At the output end of a small rotary actuator, a 9.525 mm stainless shaft needs a plain bearing that also locates the customer's bracket. The bearing slides into a 22.225 mm bore until it meets a narrow shoulder, the datum; the body's front face is 9.9 mm from there. The bracket's hole fits a 22.2 mm pilot standing 1.6 mm proud of that face. A set screw with a 3.5 mm thread and a 2 mm point comes in square to the shaft, 5.2 mm from the datum and 6.35 mm to one side of the axis, and must hold the bearing yet let it be pulled out later. The shaft loads it with 1,964 N at rest and up to 343 N while swinging at 125°/s, and its 12.5 mm collar can push outward with 111 N. It gets no greasing in service. 5,000 are needed a year.

Slow quarter turns without greasing suit an oil-filled sintered iron-copper bushing. It is pressed as a plain ring, sintered, skimmed and grooved, and then filled with oil. The bore is cut with a sharp point, which leaves the pores open.

One 22.2 mm diameter serves as both seat and pilot, so the bracket is located by the same surface as the shaft. The length is 9.9 + 1.6 = 11.5 mm. Without its chamfers the bore presents 9.525 × 10.9 mm to the shaft, so the resting load gives 19 MPa and the swinging load about 3 MPa. The bore is 9.56 mm, for 0.035 mm of running play.

A groove 4 mm wide and 1.5 mm deep runs all round under the set screw. The bushing can go in at any angle, and the burr that the screw raises stays below the outside, so the bushing still slides out. Outward thrust rests on that screw, which is the point to test.

CAD program (build123d, mm):

```python
"""Front bushing."""

from build123d import *

LEAD_IN = 0.3  # chamfer of bores and of what goes into them
BLOCK_W = 34.8
THRUST_Y = 7.5  # from the body's middle to the shoulder, which is the bushing's z = 0
SET_SCREW_AT = (-6.35, 12.7)  # from the shaft's axis, and from the body's middle
FRONT_BORE = 9.56  # 0.3765 in, a running fit on the 3/8 in shaft
PILOT_D, PILOT_H = 22.2, 1.6
FRONT_BUSH_L = BLOCK_W / 2 + PILOT_H - THRUST_Y
LOCK_GROOVE_D, LOCK_GROOVE_W = 19.2, 4  # takes the set screw's point
LOCK_GROOVE_AT = SET_SCREW_AT[1] - THRUST_Y


def half_section(*corners):
    """The half section of a round piece about z. A corner is (diameter, z), or (diameter, z, chamfer)."""
    with BuildSketch(Plane.XZ, mode=Mode.PRIVATE) as section:
        with BuildLine():
            Polyline([(d / 2, z) for d, z, *_ in corners], close=True)
        make_face()
        for d, z, size in (corner for corner in corners if len(corner) == 3):
            chamfer(section.vertices().sort_by_distance((d / 2, z, 0))[0], size)
    return section.sketch


low, high = LOCK_GROOVE_AT - LOCK_GROOVE_W / 2, LOCK_GROOVE_AT + LOCK_GROOVE_W / 2
with BuildPart() as bushing:
    revolve(half_section(
        (FRONT_BORE, 0, LEAD_IN), (PILOT_D, 0, LEAD_IN), (PILOT_D, low), (LOCK_GROOVE_D, low), (LOCK_GROOVE_D, high),
        (PILOT_D, high), (PILOT_D, FRONT_BUSH_L, LEAD_IN), (FRONT_BORE, FRONT_BUSH_L, LEAD_IN)), Axis.Z)

result = bushing.part
```
